Please design the core of a wing section that lies between pod and motor nacelle. It gives the wing its shape and holds the skins apart; spars and skins carry the bending and twist. Twenty a year.

The section is Selig S1223, chord 225 mm, trailing edge 2 mm thick. Thin skins are bonded outside it: above, over the whole chord, and below, from 11 to 153 mm aft. The end plates stand 176.5 mm apart.

Two 10 mm tubes run through, centred 32 mm aft and 13 mm up, and 95 mm aft and 15 mm up from the leading edge. The motor's supply pair, two leads of 3.2 mm, and thin signal leads pass through holes in the end plates centred 46 mm aft and 8 mm up, 11 mm across.

Air load is about 9 N in a 3 g turn. The skins are thin and must not sag between their supports. Weight matters more than anything else here.

Skins and tubes carry the load, so the core only has to hold the shape. Foam does that at the least weight, and routing from both faces cuts it without a mould.

I cut out what the skins can bridge: three rows of bays right through the panel, three bays in each. The ribs between them are 4 mm thick at a pitch of 57.5 mm and hold up the skins. Nose and trailing edge stay solid, ahead of 14 mm and behind 148 mm, because they set the section's shape and the lower skin ends at 153 mm.

Each tube lies in a round-topped seat with 0.1 mm of play a side, between webs of a little over 2 mm. The seats are open below so that the cutter can reach them, and the lower skin closes them.

A notch 13 mm wide, up to 13.6 mm above the leading edge, runs through all ribs in line with the end plates' holes. The leads lie in it without a tube of their own.

The part in CadQuery (millimetres):

```python
"""Inner panel."""

import math
import cadquery as cq

FIT = 0.1  # play a side round tenons, tubes and bonded inserts
CORE_RIB, BAY_L, BAY_R = 4, 72, 4.5  # foam ribs under the skins, their greatest pitch, and the bays' corners
ARC_FLAT = 0.5  # between two arcs of a section, where the skin's bends meet
CHORD = 225
WING_TOP = [(12, 46), (57, 21), (122, -3), (680, -13), (123, -40)]  # from the nose aft: an arc's radius, and the slope at its end
WING_CHIN = [(1.5, -3.1), (6, -4.3)]
WING_TAIL = [(184, 10.2), (207, 5.9), (CHORD, -0.4)]
WING_SKIN_Y, WING_KNEE, WING_SLOPE, WING_HOLLOW_R = 11, (75, 6.1), 9, 500  # the underside: a flat, then an arc
SPARS = [(32, 13), (95, 15)]
SPAR_D = 10
WING_BAYS = [(14, 24.8), (39.4, 87.6), (102.4, 148)]
WIRE_NOTCH = ((39.4, 52.6), 13.6)
ROOT_T = 2
MOTOR_X = 270
NACELLE_W = 56
POD_W = 130
POD_T = 1.5
POD_IN = POD_W / 2 - POD_T
ROOT_X = POD_IN + ROOT_T
INNER_L = MOTOR_X - NACELLE_W / 2 - ROOT_X


def polar(r, degrees):
    return r * math.cos(math.radians(degrees)), r * math.sin(math.radians(degrees))


def slope_on(run, s):
    return run[1] - (math.degrees(s / run[3]) if run[3] else 0)


def on_run(run, s):
    """The point s along a run."""
    start, slope, _, radius = run
    chord = 2 * radius * math.sin(s / radius / 2) if radius else s
    return start + cq.Vector(polar(chord, (slope + slope_on(run, s)) / 2))


def reach(run, y):
    """How far along a run y lies, within the run's ends."""
    start, slope, length, radius = run
    slope, aft = math.radians(slope), y - start.x
    s = radius * (slope - math.asin(min(max(math.sin(slope) - aft / radius, -1), 1))) if radius else aft / math.cos(slope)
    return min(max(s, 0), length)


def between(runs, y0, y1):
    parts = [(run, reach(run, y0), reach(run, y1)) for run in runs]
    return [(on_run(run, a), slope_on(run, a), b - a, run[3]) for run, a, b in parts if b - a > 1e-4]


def contour(arcs, end, start=(0, 0), slope=90, lead=0):
    """A flat of length lead, then arcs with a short flat after each, and straight on up to y = end."""
    runs = [(cq.Vector(start), slope, lead, 0)]
    for radius, to in arcs:
        runs.append((on_run(runs[-1], runs[-1][2]), runs[-1][1], radius * math.radians(runs[-1][1] - to), radius))
        runs.append((on_run(runs[-1], runs[-1][2]), to, ARC_FLAT, 0))
    return between([*runs[:-1], (*runs[-1][:2], end, 0)], start[0], end)


def ends(runs):
    return on_run(runs[0], 0), on_run(runs[-1], runs[-1][2])


def drawn(line, runs):
    for run in runs:
        middle, end = on_run(run, run[2] / 2), on_run(run, run[2])
        line = line.threePointArc(middle.toTuple(), end.toTuple()) if run[3] else line.lineTo(end.x, end.y)
    return line


def faired(line, runs):
    """The nose's arc, and the rest of the contour as one smooth curve: the foam under a skin."""
    # drawn from the tail forward
    points = [on_run(run, run[2] * k / 10) for run in runs[2:] if run[2] > ARC_FLAT + FIT for k in range(10)]
    nose, brow = ends(runs[:1])
    return line.spline(
        [p.toTuple() for p in (*reversed(points[1:]), brow)],
        tangents=[polar(-1, slope_on(runs[-1], runs[-1][2])), polar(-1, runs[1][1])],
        scale=False,
        includeCurrent=True,
    ).threePointArc(on_run(runs[0], runs[0][2] / 2).toTuple(), nose.toTuple())


WING_BACK = contour(WING_TOP, CHORD)
WING_FLAT = (WING_KNEE[0] - WING_SKIN_Y) / math.cos(math.radians(WING_SLOPE))
WING_BELLY = contour(
    [(WING_HOLLOW_R, 0)],
    CHORD,
    (cq.Vector(WING_KNEE) - cq.Vector(polar(WING_FLAT, WING_SLOPE))).toTuple(),
    WING_SLOPE,
    WING_FLAT,
)[:2]


def wing_section(x):
    """The foam's section."""
    start = ends(WING_BELLY)[0]
    nose, edge = ends(WING_BACK)
    line = (
        cq.Workplane("YZ", origin=(x, 0, 0))
        .moveTo(nose.x, nose.y)
        .spline(
            [*WING_CHIN, (start.x, start.y)],
            tangents=[(0, -1), polar(1, WING_SLOPE)],
            scale=False,
            includeCurrent=True,
        )
    )
    line = (
        drawn(line, WING_BELLY)
        .spline(WING_TAIL, tangents=[(1, 0), polar(1, -23)], scale=False, includeCurrent=True)
        .lineTo(edge.x, edge.y)
    )
    return faired(line, WING_BACK).close()


def bays(start, end):
    """Equal bays from one x to another, with ribs between them."""
    count = math.ceil((end - start) / BAY_L)
    pitch = (end - start + CORE_RIB) / count
    return [(start + k * pitch, start + (k + 1) * pitch - CORE_RIB) for k in range(count)]


def slot_section(x, centre, d):
    """A round-topped seat for a tube, open below."""
    y, z = centre
    r = d / 2 + FIT
    return (
        cq.Workplane("YZ", origin=(x, 0, 0))
        .moveTo(y - r, -20)
        .lineTo(y - r, z)
        .threePointArc((y, z + r), (y + r, z))
        .lineTo(y + r, -20)
        .close()
    )


length = INNER_L

panel = wing_section(-length / 2).extrude(length)

for c in SPARS:
    panel = panel.cut(slot_section(-length, c, SPAR_D).extrude(2 * length))

(notch_y0, notch_y1), notch_top = WIRE_NOTCH
panel = panel.cut(
    cq.Workplane("XY")
    .box(2 * length, notch_y1 - notch_y0, notch_top + 20)
    .translate((0, (notch_y0 + notch_y1) / 2, (notch_top - 20) / 2))
)

half = length / 2 - CORE_RIB
for y0, y1 in WING_BAYS:
    for x0, x1 in bays(-half, half):
        panel = panel.cut(
            cq.Workplane("XY")
            .box(x1 - x0, y1 - y0, 2 * CHORD)
            .edges("|Z")
            .fillet(BAY_R)
            .translate(((x0 + x1) / 2, (y0 + y1) / 2, 0))
        )

result = panel
```
